A three-pole 2000 A, 690 V switch has two contact decks back to back; this insulating base carries the front deck's six copper contacts, guides their carrier and leads arc gas out above and below. From the housing's centre, poles stand at x = 0 and ±120 mm; contacts lie on the front face with M6 x 25 screws at heights ±86, 24 mm either side of each pole, and the 40 mm high carrier slides 26 mm, its live bars sweeping to 58 mm right of their pole, where the next contact starts at 80. Six arc chutes, 14.5 mm wide, 31.5 high and 53 deep, stand 9 to 23.5 mm left of each pole at heights of 34 to 65.5 above and below the centre, their backs seated in this base and their fronts in the lid. The rear base meets it 36.5 mm behind that face, sharing a 10 mm thick stop shoe and two 20 x 100 x 8 mm buffers that each absorb 12 J in 6 mm; M6 studs pass at (±175, ±67) and (±48, ±84), M6 bolts at (±175, ±88), and 2,000 are made a year.

Glass polyester (BMC) insulates and does not melt beside an arc. It is compression moulded, so walls have 0.5° of draft, the vents 3°, and every pocket opens to the front or the back.

Partitions 8 mm thick stand 65 mm to the right of a pole. That leaves about 3 mm to the sweeping bars and 11 mm to the next contact. Tongues on the partitions enter the lid and close the joint between poles.

Each contact screw clamps 10 mm of moulding from a pocket behind. With 3 mm of washers, 25 - 13 = 12 mm of screw is left for the copper. Between the screws, three vents 6 mm wide and 24 mm deep take the gas out behind the contact's neck.

The shoe's race is 5.5 mm deep, half of what the shoe needs; the rear base has the rest. A buffer pushes with 12 J / 6 mm = 2 kN on average, shared by both bases. Spigots 5 mm high round the studs locate the lid and lengthen the creepage path to the steel.

CAD program (CadQuery, mm):

```python
"""Front base. From the housing's centre x runs right and y down; the front face lies on z = 0, and z runs back to the rear base."""

import math
import cadquery as cq

WIDTH = 378
HEIGHT = 200
PITCH = 120
POLES = (-PITCH, 0, PITCH)
DECK = 44  # from the joint to the middle of each deck's contacts
DRAFT, SHUT_OFF = 0.5, 3  # on moulded walls, and on the sides of their openings
LEAN = math.tan(math.radians(DRAFT))
GAP, PLAY = 0.3, 0.4  # clearance between faces, and in holes and guides
STROKE, OVERRUN = 26, 6  # overrun: the most that a hot buffer gives at the end of a throw
SHIFT = -7  # of the closed contacts from their pole's middle, which leaves room for the overrun
BRIDGE_W = 14
CARRIER_L = 316
CARRIER_H = 40
COUPLING_W = 22
COUPLING_T = 12
SHOE_L, SHOE_W, SHOE_T, BUFFER_L, BUFFER_W, BUFFER_T = 42, 88, 10, 20, 100, 8  # a buffer takes up to 12 J
STROKE_X, RACE_L, RACE_DEEP = SHIFT + STROKE / 2, SHOE_L + STROKE, SHOE_T / 2 + 0.5
BUFFER_XS = [STROKE_X + side * (RACE_L + BUFFER_L) / 2 for side in (-1, 1)]
CONTACT_T = 15
ARC_FINGER = 16
BEVEL_X = SHIFT - STROKE - BRIDGE_W / 2 + ARC_FINGER
CONTACT_SCREWS = (-24, 24)
CONTACT_SCREW_Z = 86
CHUTE_Z = 65.5
CHUTE_L = 31.5
CHUTE_W = 53
CHUTE_X = (0.5, 15)
WALL, CORNER = 4.5, 1.5
NOTCH_Z = 77
STUD_X = 175
STUD_Z = 67
CORNER_BOLT_Z = 88
TIE_X, TIE_Z = 48, 84  # four more studs clamp the partitions and hold the mechanism
GROOVE_X, GROOVE_W, GROOVE_DEEP = 66.5, 3.5, 11  # takes a phase barrier
PARTITIONS, PARTITION_T, TONGUE_T, TONGUE_H, TONGUE_Z = (-55, 65), 8, 3, 4, (24, 76)
SPIGOT_D, SPIGOT_H, STUD_BORE, SEAT_Z, SEAT_T, SEAT_POCKET = 12, 5, 7.8, NOTCH_Z - WALL, 10, 21.2
RAIL_TOP, LEDGE, HEADROOM, GROOVE_H = 19, 31.5, 36, 28  # the first three from the contacts' mid-plane
VENT_XS, VENT_W, VENT_DEEP = (-8.5, 0, 8.5), 6, 24
BASE_DEPTH = DECK - CONTACT_T / 2
GUIDE_X = (SHIFT - CARRIER_L / 2 - OVERRUN - 1.5, WIDTH / 2 - WALL)


def corners(x, y):
    return [(i * x, j * y) for i in (-1, 1) for j in (-1, 1)]


def at_poles(xs, y):
    return [(pole + x, side * y) for pole in POLES for side in (1, -1) for x in xs]


def place(solid, points):
    """A copy of the solid at each point."""
    return cq.Workplane("XY").pushPoints(points).eachpoint(lambda loc: solid.val().moved(loc))


def drafted(outline, z0, z1, draft=DRAFT):
    """The outline at z0, drawn to z1 and narrowing by the draft."""
    solid = cq.Workplane("XY").placeSketch(outline).extrude(abs(z1 - z0), taper=draft)
    if z1 < z0:
        solid = solid.mirror("XY")
    return solid.translate((0, 0, z0))


def prism(w, h, z0, z1, r=CORNER, draft=DRAFT):
    return drafted(cq.Sketch().rect(w, h).vertices().fillet(r), z0, z1, draft)


def peg(d, z0, z1, draft=DRAFT):
    return drafted(cq.Sketch().circle(d / 2), z0, z1, draft)


STUDS, CORNER_BOLTS, TIES = corners(STUD_X, STUD_Z), corners(STUD_X, CORNER_BOLT_Z), corners(TIE_X, TIE_Z)


def deck_half(depth, mid, band):
    """A tub with three pole chambers, the carrier's guide and the seats of the arc chutes."""
    floor, seat = depth - WALL, mid + CHUTE_W / 2 + GAP
    guide_w, rails_w, chute_t = GUIDE_X[1] - GUIDE_X[0], WIDTH / 2 - 0.6 - GUIDE_X[0] + WALL, CHUTE_X[1] - CHUTE_X[0]
    guide_mid = (sum(GUIDE_X) / 2, 0, 0)
    partitions = [(x, 0) for x in PARTITIONS]
    chutes = at_poles([BEVEL_X + sum(CHUTE_X) / 2], CHUTE_Z - CHUTE_L / 2)

    chambers = (
        cq.Sketch()
        .rect(WIDTH - 2 * WALL, 2 * band)
        .push(partitions)
        .rect(PARTITION_T, HEIGHT, mode="s")
        .reset()
        .push(corners(WIDTH / 2, HEIGHT / 2))
        .rect(WIDTH - 2 * (STUD_X - 9), HEIGHT - 2 * (STUD_Z - 9.5), mode="s")
        .reset()
        .vertices()
        .fillet(1)
        .reset()
    )
    barrier_groove = prism(GROOVE_W + 2 * LEAN * depth, 2 * GROOVE_DEEP, depth, 0, 1)
    half = (
        prism(WIDTH, HEIGHT, 0, depth, 2)
        .cut(drafted(chambers, 0, floor))
        .cut(place(barrier_groove, corners(GROOVE_X, HEIGHT / 2)))
    )

    # rails
    rails = prism(rails_w, CARRIER_H + 2 * WALL + 1, floor + 1, mid + RAIL_TOP)
    guide = prism(guide_w, CARRIER_H + 2 * PLAY + 2 * LEAN * (mid + LEDGE), 0, mid + LEDGE, 0.5)
    groove = prism(guide_w - 2 * WALL, GROOVE_H, mid + LEDGE, floor)
    half = (
        half.union(rails.translate((GUIDE_X[0] - WALL + rails_w / 2, 0, 0)))
        .cut(guide.translate(guide_mid))
        .cut(groove.translate(guide_mid))
    )

    # dams between the poles, which only the strip's screw heads pass
    dam = prism(PARTITION_T, GROOVE_H + 2, floor + 1, mid + LEDGE + 1, 0.5)
    passage = prism(2 * PARTITION_T, 10, mid + LEDGE, mid + HEADROOM - 0.5)
    half = half.union(place(dam, partitions)).cut(place(passage, partitions))

    block = prism(chute_t + 10, CHUTE_L + 10, floor + 1, seat - 8)
    # it shuts the plates in their grooves
    socket = prism(chute_t + 2 * GAP, CHUTE_L + 2 * GAP, seat, seat - 5, 0.5, -DRAFT)
    # a funnel finds the chute
    funnel = prism(chute_t + 2 * PLAY, CHUTE_L + 2 * PLAY, seat - 5, seat - 10, 0.5, -15)
    recess = prism(chute_t - 4, CHUTE_L - 4, seat, floor)
    return (
        half.union(place(block, chutes))
        .cut(place(socket, chutes))
        .cut(place(funnel, chutes))
        .cut(place(recess, chutes))
    )


def tongues(z1):
    """They seal the partitions between base and lid."""
    tongue = prism(TONGUE_T, TONGUE_Z[1] - TONGUE_Z[0], 0, z1, 1)
    return place(tongue, [(x, side * sum(TONGUE_Z) / 2) for x in PARTITIONS for side in (-1, 1)])


def vents():
    """Behind each chute the arc's gas passes under the contact's neck, and leaves below the foot of its own terminal."""
    vent = prism(VENT_W, HEIGHT / 2 - SEAT_Z + 2 * WALL, 0, VENT_DEEP, draft=SHUT_OFF)
    return place(vent, at_poles(VENT_XS, (SEAT_Z + HEIGHT / 2) / 2))


def coupling_slot(z0, z1):
    return prism(COUPLING_W + STROKE + 2 * OVERRUN + 2, COUPLING_T + 3, z0, z1).translate((STROKE_X, 0, 0))


def base():
    part = deck_half(BASE_DEPTH, -CONTACT_T / 2, SEAT_Z).cut(vents()).union(tongues(-TONGUE_H))

    # locates the lid and lengthens the creepage path to the stud
    part = (
        part.union(place(peg(SPIGOT_D, 0, -SPIGOT_H), STUDS + TIES))
        .cut(place(peg(STUD_BORE, -SPIGOT_H, BASE_DEPTH), STUDS + TIES))
        .cut(place(peg(7.4, BASE_DEPTH, 0), CORNER_BOLTS))
    )

    # pockets behind the contact seats
    screws = at_poles(CONTACT_SCREWS, CONTACT_SCREW_Z)
    part = (
        part.cut(place(prism(SEAT_POCKET, SEAT_POCKET, BASE_DEPTH, SEAT_T), screws))
        .cut(place(peg(6.6, SEAT_T, 0), screws))
        .cut(place(prism(24, 10, BASE_DEPTH, SEAT_T), corners(70, 80.5)))
    )

    # the shoe's race and the buffers' bays, half in each base
    housing = prism(
        RACE_L + 2 * (BUFFER_L + WALL + 1), BUFFER_W + 2 * WALL, BASE_DEPTH - 1, HEADROOM - CONTACT_T / 2
    )
    # deep enough for a buffer to bulge
    race = prism(RACE_L + 2 * BUFFER_L + PLAY, SHOE_W + 2 * PLAY, BASE_DEPTH, BASE_DEPTH - RACE_DEEP)
    bay = prism(BUFFER_L + PLAY, BUFFER_W + PLAY, BASE_DEPTH, BASE_DEPTH - (BUFFER_T + PLAY) / 2, 1)
    return (
        part.union(housing.translate((STROKE_X, 0, 0)))
        .cut(race.translate((STROKE_X, 0, 0)))
        .cut(place(bay, [(x, 0) for x in BUFFER_XS]))
        .cut(coupling_slot(HEADROOM - CONTACT_T / 2, BASE_DEPTH - RACE_DEEP))
    )


result = base().cut(place(peg(SPIGOT_D + GAP, BASE_DEPTH, BASE_DEPTH - SPIGOT_H - 0.5), TIES))
```
